A light crane's trolley runs inside a hollow rail, and its load hangs below through a slot. This upright plate is the trolley's body.

Heights count from the rail's underside, lengths from the trolley's middle.
- Slot 20 mm wide through an 8 mm lip; the rail's inner roof is at 73 mm.
- Two 15 mm axles at height 40, 75 mm each way, with 64 mm wheels on both sides. The axles must not turn or shift.
- Two side rollers, 19 mm in diameter, run in the slot 135 mm each way. Their M6 screws enter from above, and their seat is at height −1.
- The load, up to 2.4 kN, hangs on a sleeve of 26 mm diameter at height −80. On the bridge's trolleys the sleeve is 20 mm long, and the plate must float on it by at least 7 mm.
- Rubber buffers, 40 mm across at axle height, stop the plate's ends.
- 160 a year, pushed by hand.

One flat plate can reach from the wheels down through the slot to the load, so there is nothing to weld or bend. At 12 mm it has 4 mm of air on each side of the slot, takes an M6 thread in its edge, and floats by 8 mm on the 20 mm sleeve. Aluminium 6061-T6 keeps the pushed mass low.

The eye is 26.5 mm, a loose fit on the sleeve. About 10 mm of plate lies under it; at 2.4 kN the two shear planes carry 10 MPa. The axle holes are reamed to 15 mm for a press fit.

The upper body is 224 mm long, with square ends for the buffers. Below the lip the plate runs out to 150 mm each way, under the buffers, to carry the side rollers. It tapers to the eye, and two windows take out weight between the load paths. Outline and windows are laser cut.

CAD program (CadQuery, mm):

```python
"""Trolley plate."""

import cadquery as cq

RAIL_LIP = 8
ROLLER_THREAD = 14
TROLLEY_T, TROLLEY_HALF, TROLLEY_NOSE, TROLLEY_DROP, WHEEL_X, GUIDE_ROLLER_X = 12, 112, 150, 80, 75, 135
WHEEL_D = 64
AXLE_D = 15
WHEEL_Z = RAIL_LIP + WHEEL_D / 2
LUG_SLEEVE = (17, 26, 15)


def profile(corners, thickness):
    """A plate with a closed outline through (x, y, corner radius)."""
    body = cq.Workplane("XY").polyline([c[:2] for c in corners]).close().extrude(thickness)
    for x, y, r in corners:
        body = body.edges(cq.selectors.NearestToPointSelector((x, y, thickness / 2))).fillet(r)
    return body


def mirrored(half):
    """An outline from its right half."""
    return [*half, *[(-c[0], *c[1:]) for c in reversed(half) if c[0]]]


SHOULDER = -1  # the trolley's guide rollers stand on this height


def make_trolley_plate():
    """Own y = 0 is the rail's underside."""
    plate = profile(
        mirrored([
            (0, -TROLLEY_DROP - 28, 30),
            (TROLLEY_NOSE, -20, 4),
            (TROLLEY_NOSE, SHOULDER, 2),
            (TROLLEY_HALF, SHOULDER, 2),
            (TROLLEY_HALF, WHEEL_Z + 20, 8),
            (50, WHEEL_Z + 20, 10),
            (30, 22, 10),
        ]),
        TROLLEY_T,
    )
    window = profile([(14, -10, 6), (112, -10, 6), (112, -22, 6), (30, -66, 6)], TROLLEY_T)
    plate = plate.cut(window).cut(window.mirror("YZ"))
    plate = (
        plate.faces(">Z").workplane(origin=(0, 0, 0))
        .pushPoints([(0, -TROLLEY_DROP)])
        .hole(LUG_SLEEVE[1] + 0.5)
        .faces(">Z").workplane(origin=(0, 0, 0))
        .pushPoints([(-WHEEL_X, WHEEL_Z), (WHEEL_X, WHEEL_Z)])
        .hole(AXLE_D)
    )
    roller_holes = (
        cq.Workplane("XZ", origin=(0, SHOULDER, TROLLEY_T / 2))
        .pushPoints([(-GUIDE_ROLLER_X, 0), (GUIDE_ROLLER_X, 0)])
        .circle(3)
        .extrude(ROLLER_THREAD)
    )
    return plate.cut(roller_holes)


result = make_trolley_plate()
```
